Design the right arm of a toy dinosaur, which a child swings by hand 20° each way and which then stays where it is put. The chest has a round recess 9.4 mm across, and its floor is the datum. Through the 2.6 mm thick floor goes a 5.2 mm hole with two opposite slots, whose outer edges run 4.4 to 4.65 mm from the axis; they lie square to the arm's length and let a key 2.6 mm wide swing those 20°. Behind the floor, a friction spring 6.7 mm across and 3.2 mm long presses with about 4 N under the 7 mm head of a 2.3 × 6 tapping screw, which enters the arm from inside. The arm hangs forward and down at 45° and ends in two claws that must not be sharp. It may be pulled outward with 70 N. 200,000 are needed a year.

The screw needs a material that holds its thread, and so slender an arm gains little from two hollow halves. So the arm is moulded solid in hard PVC, about 38 mm from shoulder to claw tips.

A 7.2 mm shoulder enters the recess and sits on its floor. From it a 5 mm peg passes through the hole and ends 5.8 mm past the datum, which leaves exactly the spring's 3.2 mm behind the floor. The screw seats on the peg's end in a 1.85 mm hole, so the spring's force does not depend on how hard it is driven. Over some 4 mm of full thread, 70 N is a light load.

Two keys on the peg reach 4.35 mm from the axis and stop the swing in the slots. They point along the mould's opening direction, so they need no slide of their own; one slide forms the screw hole. The skin has folds 0.3 mm deep, and the claws end in rounded tips.

The part in CadQuery (millimetres):

```python
"""Right arm, drawn as the left one and mirrored at the end.

The origin is the toy's: the nose points to -x, z is up, and the finished arm lies on the +y side.
The shoulder's axis runs along y through x = -49, z = 70.5; the recess's floor, the datum, is at y = 19.8 (-19.8 before mirroring).
"""

import math
import cadquery as cq

DRAFT = 3  # of the skin at its parting lines
SHOULDER = (-49, 70.5)
ARM = [(-4.4, 24.3, 3.8, 0, 4), (0, 24.6, 3.9, 0, 4.2), (5, 27.8, 4.1, -1.8, 5), (9, 31, 4.1, -5, 5.4), (13, 33.5, 3.8, -6.5, 4.6),
    (17, 35, 3.3, -3, 4.6), (22, 37, 3.1, 3.5, 4.4), (26, 39, 4.2, 8.5, 4.3), (29, 40, 4.6, 10, 3.8), (32, 40.5, 4.4, 9.5, 2.8)]
FINGER = [(27, 1.9, 9.5, 2.4), (31, 2.2, 9.8, 2.8), (33.5, 2, 8.8, 2.2), (35, 1.5, 7.7, 1.7), (37.5, 1, 5.4, 1.1)]  # distance, half width, offset, half thickness
FINGER_Y = (38.2, 42.8)
ARM_FOLDS, ARM_FOLD, ARM_FOLD_PITCH = (4, 30), 0.3, 2.2  # from where to where the skin is folded, how deep, how close
ARM_PLANE = cq.Plane(origin=(SHOULDER[0], 0, SHOULDER[1]), xDir=(-1, 0, -1), normal=(-1, 0, 1))  # z is the mould's pull


def tan(degrees):
    return math.tan(math.radians(degrees))


def sin(degrees):
    return math.sin(math.radians(degrees))


def cos(degrees):
    return math.cos(math.radians(degrees))


def at(xz, y=0):
    return xz[0], y, xz[1]


PILOT_D = 1.85
SOCKET_Y = 19.8
SOCKET_FLOOR = 2.6
ARM_PEG_D = 5
ARM_SPRING_L, ARM_PILOT_END = 3.2, 21
ARM_PEG_END = SOCKET_Y - SOCKET_FLOOR - ARM_SPRING_L  # the screw seats on the peg; a spring under its head draws the arm onto the socket's floor with 4 N


def ease(t):
    t = min(max(t, 0), 1)
    return t * t * (3 - 2 * t)


def rank(values, s):
    """How many of the rising values are not above s."""
    return sum(v <= s for v in values)


def row_at(rows, s):
    """A table's row at s, on curves that pass through the given rows and never overshoot them."""
    s = min(max(s, rows[0][0]), rows[-1][0])
    k = min(rank([r[0] for r in rows], s), len(rows) - 1) - 1
    h = rows[k + 1][0] - rows[k][0]
    t, out = (s - rows[k][0]) / h, []
    for i in range(1, len(rows[0])):
        a, b, c = ((rows[j + 1][i] - rows[j][i]) / (rows[j + 1][0] - rows[j][0]) for j in (max(k - 1, 0), k, min(k + 1, len(rows) - 2)))
        p, q = (2 * m * b / (m + b) if m * b > 0 else 0 for m in (a, c))
        out.append((1 + 2 * t) * (1 - t) ** 2 * rows[k][i] + t * (1 - t) ** 2 * h * p + t * t * (3 - 2 * t) * rows[k + 1][i] + t * t * (t - 1) * h * q)
    return out


def stations(start, end, step, noses=(0, 0)):
    """Places for a loft's sections, each with the share of its full size; an end with a nose closes round over that depth."""
    a, b = start + noses[0], end - noses[1]
    turns = [[85 * k / n for k in range(1, n + 1)] for n in (max(round(2.2 * d / step), 5) if d else 0 for d in noses)]
    count = max(round((b - a) / step) - 2, 4)
    count += (1 - count - sum(map(len, turns))) % 6  # 6 n + 2 sections loft to a plain cubic surface
    return [*((a - noses[0] * sin(t), cos(t)) for t in turns[0][::-1]), *((a + (b - a) * k / count, 1) for k in range(count + 1)),
        *((b + noses[1] * sin(t), cos(t)) for t in turns[1])]


def arch(low, high, depth, crown, n_low, n_high, count, draft=DRAFT):
    """Half a section as evenly spaced (across, out) points from rim to rim: a superellipse, drafted at both rims."""
    fine = []
    for k in range(241):
        c, s = cos(180 * k / 240), sin(180 * k / 240) if k < 240 else 0
        reach, n = (crown - low, n_low) if c > 0 else (high - crown, n_high)
        out = depth * s ** (2 / n)
        fine.append((crown - math.copysign((reach - min(tan(draft) * out, 0.5 * reach)) * abs(c) ** (2 / n), c), out))
    run = [0]
    for a, b in zip(fine, fine[1:]):
        run.append(run[-1] + math.dist(a, b))
    spots = [(rank(run, s) - 1, s) for s in (run[-1] * k / count for k in range(1, count))]
    return [fine[0], *(tuple(p + (q - p) * (s - run[i]) / (run[i + 1] - run[i]) for p, q in zip(fine[i], fine[i + 1])) for i, s in spots), fine[-1]]


def wrinkle(along, across, pitch):
    """Wavy folds a pitch apart, between -1 and 0."""
    return -sin(180 * (along + 0.3 * pitch * sin(31 * across + 17 * along)) / pitch) ** 4 * (0.7 + 0.3 * sin(43 * across - 29 * along))


def curve(p):
    """The even cubic B-spline with poles p, drawn through its knots."""
    knots = [
        p[0],
        p[1] * (1 / 4) + p[2] * (7 / 12) + p[3] * (1 / 6),
        *((a + b * 4 + c) * (1 / 6) for a, b, c in zip(p[2:], p[3:], p[4:-2])),
        p[-2] * (1 / 4) + p[-3] * (7 / 12) + p[-4] * (1 / 6),
        p[-1],
    ]
    return cq.Edge.makeSpline(
        knots,
        tangents=[(p[1] - p[0]) * 3, (p[-1] - p[-2]) * 3],
        parameters=[float(k) for k in range(len(knots))],
        scale=False,
    )


def ring(s, y, half, offset, thick, count=16):
    """A section of the left arm: an ellipse, drafted at the mould's parting."""
    upper = arch(y - half, y + half, thick, y, 2.1, 2.1, count // 2)
    return [[ARM_PLANE.toWorldCoords((s, v, offset + way * w)) for v, w in upper] for way in (1, -1)]


def arm_sections():
    out = []
    for s, share in [*stations(ARM[0][0], ARM_FOLDS[0], 1.5, (4, 0))[:-1], *stations(ARM_FOLDS[0], ARM[-1][0], 0.55, (0, 2))[1:]]:
        y, half, offset, thick = row_at(ARM, s)
        fold = ARM_FOLD * (0.4 + wrinkle(s, 0, ARM_FOLD_PITCH)) * ease((s - ARM_FOLDS[0]) / 3) * ease((ARM_FOLDS[1] - s) / 2)
        out.append(ring(s, y, (half + fold) * share, offset, (thick + fold) * share))
    return out


def finger_sections(y):
    out = []
    for s, share in stations(FINGER[0][0], FINGER[-1][0], 0.8, (0, 0.9)):
        half, offset, thick = row_at(FINGER, s)
        out.append(ring(s, y, half * max(share, 0.4), offset, thick * max(share, 0.4)))
    return out


def post(xz, y0, y1, d):
    """A round post along y, from y0 down to y1."""
    return cq.Workplane("XZ", origin=at(xz, y0)).circle(d / 2).extrude(y0 - y1)


def shoulder_keys(reach, y0, y1):
    """The two keys on an arm's peg, drawn as one bar through it, from y0 down to y1."""
    tip = reach + 0.2
    return (
        cq.Workplane(cq.Plane(origin=at(SHOULDER, y0), xDir=(-1, 0, 1), normal=(0, -1, 0)))
        .polyline([(-reach, -1.3), (reach, -1.3), (tip, 0), (reach, 1.3), (-reach, 1.3), (-tip, 0)])
        .close()
        .extrude(y0 - y1)
    )


def limb(sections):
    wires = [cq.Wire.assembleEdges([curve(upper), curve(lower[::-1])]) for upper, lower in sections]
    return cq.Workplane(obj=cq.Solid.makeLoft(wires))


part = limb(arm_sections())
for y in FINGER_Y:
    part = part.union(limb(finger_sections(y)))

peg = post(SHOULDER, -ARM_PEG_END, -SOCKET_Y - 1, ARM_PEG_D).faces(">Y").chamfer(0.3)
part = (
    part.union(post(SHOULDER, -SOCKET_Y, -23.5, 7.2))
    .union(peg)
    .union(shoulder_keys(4.15, SOCKET_FLOOR - SOCKET_Y - 0.2, -SOCKET_Y - 1))
    .cut(post(SHOULDER, 1 - ARM_PEG_END, -ARM_PILOT_END, PILOT_D))
)

result = part.mirror("XZ")
```
